Between a battery and the steel lip that holds it down, something soft must take up the case's height tolerance and stop it rattling. The lip is 80 mm long and reaches 30 mm in over the case from its side; 4 mm remain between lip and case. The case's upper edges are rounded with 8 mm radius. The battery weighs 22 kg and three such lips hold it, one at the middle of each side and one at the rear. The two side lips are in line with the battery's centre, so they take nearly all of a jolt of 1 g upward: about 22 × 9.81 / 2 = 108 N each. It has to stay on the lip when the battery is taken out. The compartment is dry, and 3,600 pieces are needed each year.

Foam 6 mm thick in a 4 mm gap is squeezed by 2 mm, so it still presses if the case is a little low and still gives if it is high. It is stuck to the lip's underside.

The pad must bear on the flat of the case. The rounded edge takes the first 8 mm, so the pad starts 9 mm in from the side and ends at 29 mm, just inside the lip. At 76 mm it stays 2 mm short of each end of the lip, and nothing sticks out to be peeled off.

A 1 g jolt presses a side lip's pad with 108 / (76 × 20) = 0.071 N/mm². A plain rectangle is cut from sheet on a steel-rule die, many at a stroke.

The part in CadQuery (millimetres):

```python
"""Battery pad."""

import cadquery as cq

PAD_T = 6

result = (
    cq.Workplane("XY")
    .moveTo(0, -19)
    .rect(76, 20)
    .extrude(PAD_T)
)
```
